This is an upright front leg for a painted toddler's chair in country turned style, one per chair and 300 a year. The floor is the datum. The seat's flat underside is 237 mm up and has a blind socket 25 mm across and 11 deep, chamfered to 26 mm at its mouth, with only 4 mm of wood above it. Three stretchers with 15.9 mm round tenons enter the leg, and their ends must stop at its axis to set the leg spacing. Two come from the same side, 67 and 156 mm up; the third is 109 mm up, 86.5° anticlockwise from them seen from above. Each tenon's end is chamfered to 14.9 mm. At worst the leg carries the seat's whole 500 N, and its foot may catch with 100 N sideways.

With only 4 mm of wood above the socket, the tenon must never carry the load. A 34 mm shoulder does: outside the socket's mouth it bears on about 377 mm², so 500 N gives 1.3 MPa. The tenon is 24.9 mm across and 10.5 mm long, and stops 0.5 mm short of the socket's floor.

The leg is beech, turned in one profile of drum, bead, swell and a 25 mm foot. Its neck is 24 mm. The weakest section is at the upper stretcher socket, where about 370 mm² of wood is left and 500 N gives 1.3 MPa.

The stretcher sockets are bored 16 mm across in a V-block jig. Their straight part ends 0.3 mm short of the axis, and the 118° drill point goes on from there. A chamfered tenon end seats on that cone right at the axis, and the space beyond takes spare glue. The three heights leave at least 26 mm of solid wood between one socket and the next.

CAD program (FreeCAD, mm):

```python
"""Left front leg."""

from math import radians, sin, tan

import FreeCAD as App
import Part
from FreeCAD import Vector

PLY = 15  # thickness of the seat's birch plywood
SEAT_Z = 252
FRONT_TENON = (25, 10.5, 0)  # blind: stretchers brace a front leg both ways
STRETCHER_TENON = (16, 17, 1)
GLUE_GAP = 0.1  # off the tenon's diameter
LEAD_IN = 0.5  # off the radius at the nose
POINT = tan(radians(31))  # slope of a 118 degree drill point
DRILL_START = 5  # clear of the wood, above a hole's mouth
LEG_H = SEAT_Z - PLY
LEG_D, FOOT_D = 34, 25
BEAD_Z, BEAD_R = 191, 12
LEG_SIDE = [(FOOT_D / 2, 0, 3), (18, 105, 700), (12, 182, 0),  # foot, swell, neck
            (12, 198, 0), (LEG_D / 2, 204, 5), (LEG_D / 2, LEG_H, 0)]  # drum
SIDE_ANGLE = 3.5  # the sides close in toward the rear
FRONT_STRETCHER_Z, SIDE_STRETCHER_Z = (67, 156), 109
SOCKET_X = LEG_D / 2  # from a leg's axis to the root of the stretcher's tenon
STRETCHER_BIT = (STRETCHER_TENON[0], STRETCHER_TENON[1] - LEAD_IN * POINT)

ORIGIN, Z_AXIS = Vector(0, 0, 0), Vector(0, 0, 1)


def leg_socket(bearing, z):
    turn = App.Placement(ORIGIN, App.Rotation(Z_AXIS, bearing))
    return turn * App.Placement(Vector(SOCKET_X, 0, z), App.Rotation(Vector(0, 1, 0), 90))


LEFT_SOCKETS = [*(leg_socket(0, z) for z in FRONT_STRETCHER_Z), leg_socket(90 - SIDE_ANGLE, SIDE_STRETCHER_Z)]


def outline(corners):
    """The face between the z axis and a run of rounded corners."""
    points = [Vector(x, 0, z) for x, z, _ in corners]
    start, end = Vector(0, 0, points[0].z), Vector(0, 0, points[-1].z)
    edges = []
    last = start
    for i, (point, (_, _, radius)) in enumerate(zip(points, corners)):
        if radius:
            before = points[i - 1] if i else start
            after = points[i + 1] if i + 1 < len(points) else end
            back = (before - point).normalize()
            ahead = (after - point).normalize()
            half = back.getAngle(ahead) / 2
            setback = radius / tan(half)
            arc_start, arc_end = point + back * setback, point + ahead * setback
            middle = point + (back + ahead).normalize() * (radius / sin(half) - radius)
            edges.append(Part.LineSegment(last, arc_start).toShape())
            edges.append(Part.Arc(arc_start, middle, arc_end).toShape())
            last = arc_end
        else:
            edges.append(Part.LineSegment(last, point).toShape())
            last = point
    edges.append(Part.LineSegment(last, end).toShape())
    edges.append(Part.LineSegment(end, start).toShape())
    return Part.Face(Part.Wire(edges))


def tenon(size, shoulder):
    """The corners of a tenon that stands on a shoulder."""
    socket_d, length, nose = size
    r, end = (socket_d - GLUE_GAP) / 2, shoulder + length
    return [(r, shoulder, 0), (r, end - nose, 0)] + ([(r - LEAD_IN, end, 0)] if nose else [])


def bore(body, mouths, bit):
    """Drilled holes; a blind one ends in the drill's point."""
    d, depth = bit
    tip = Vector(0, 0, -depth - d / 2 * POINT)
    side = Part.makePolygon([
        tip,
        Vector(d / 2, 0, -depth),
        Vector(d / 2, 0, DRILL_START),
        Vector(0, 0, DRILL_START),
        tip,
    ])
    drill = Part.Face(side).revolve(ORIGIN, Z_AXIS, 360)
    for mouth in mouths:
        tool = drill.copy()
        tool.Placement = mouth
        body = body.cut(tool)
    return body


def bead_profile():
    """The outer half of the bead's circle; the leg covers the rest."""
    x = LEG_D / 2 - BEAD_R
    bottom, top = Vector(x, 0, BEAD_Z - BEAD_R), Vector(x, 0, BEAD_Z + BEAD_R)
    arc = Part.Arc(bottom, Vector(x + BEAD_R, 0, BEAD_Z), top).toShape()
    return Part.Face(Part.Wire([arc, Part.LineSegment(top, bottom).toShape()]))


top = FRONT_TENON
sockets = LEFT_SOCKETS

leg = outline(LEG_SIDE + tenon(top, LEG_H)).revolve(ORIGIN, Z_AXIS, 360)
leg = leg.fuse(bead_profile().revolve(ORIGIN, Z_AXIS, 360))

result = bore(leg, sockets, STRETCHER_BIT)
Part.show(result)
```
